Four of these hang the chassis of a wafer robot from its mounting flange. The chassis plate's top face is the datum, and the flange's underside is 236 mm above it. Both plates will get a round seat 2 mm deep to suit your part, centred on a radius of 91 mm. Where your part meets them, both plates end at a radius of 98.8 mm, and a casing with a 99 mm inside radius slides over them.

The robot weighs about 13 kg. Its turning axis reacts on the chassis with up to 3 N m, and any sway shows up at the wafer. The plates must come off for service. Indoor clean room; 800 pieces a year.

Sway decides this part. Each post takes 3 N m / 0.091 m / 4 = 8.2 N sideways. With its ends held square, a 12 mm steel bar 236 mm long gives 8.2 × 236³ / (12 × 193 000 × 1018) = 0.05 mm. Aluminium of that size would give nearly three times as much.

A thicker bar would eat into the plates: a seat for 12 mm already leaves under 2 mm of metal at their edge.

The length is 236 + 2 × 2 = 240 mm, faced at both ends because the four lengths set how parallel the plates are. Bright 303 bar needs no work on its outside and only passivating afterwards. Each end is tapped M6, 14 mm deep, for one screw through the plate, and chamfered 0.5 mm to enter its seat.

The model, in CadQuery:

```python
"""Post. z = 0 is its lower end, 2 mm below the chassis plate's top face. SHELL_Z, DECK_Z and FLANGE_Z are heights above the robot's underside."""

import math
import cadquery as cq

PITCH = {2: 0.4, 2.5: 0.45, 3: 0.5, 4: 0.7, 5: 0.8, 6: 1, 8: 1.25}
SHELL_Z = 8
FLANGE_Z = 262
FLANGE_SPIGOT = 4
BASE_T = 14
DECK_Z = SHELL_Z + BASE_T
POST_D = 12
POST_SEAT = 2
POST_L = FLANGE_Z - FLANGE_SPIGOT - DECK_Z + 2 * POST_SEAT


def drilled(d, depth):
    return cq.Workplane("XY").circle(d / 2).extrude(-depth)


def blind(d, depth, point=140):
    """A drilled hole that ends in the drill's point."""
    tip = d / 2 / math.tan(math.radians(point / 2))
    return (
        cq.Workplane("XZ")
        .polyline([(0, 0), (d / 2, 0), (d / 2, -depth), (0, -depth - tip)])
        .close()
        .revolve(360, (0, 0), (0, 1))
    )


def tapped(m, depth, pitch=None):
    pitch = pitch or PITCH[m]
    return drilled(m, depth).union(blind(round(20 * (m - pitch)) / 20, depth + 2 * pitch))


hole = tapped(6, 14)

result = (
    cq.Workplane("XY")
    .circle(POST_D / 2)
    .extrude(POST_L)
    .faces("<Z or >Z")
    .edges()
    .chamfer(0.5)
    .cut(hole.translate((0, 0, POST_L)))
    .cut(hole.rotate((0, 0, 0), (1, 0, 0), 180))
)
```
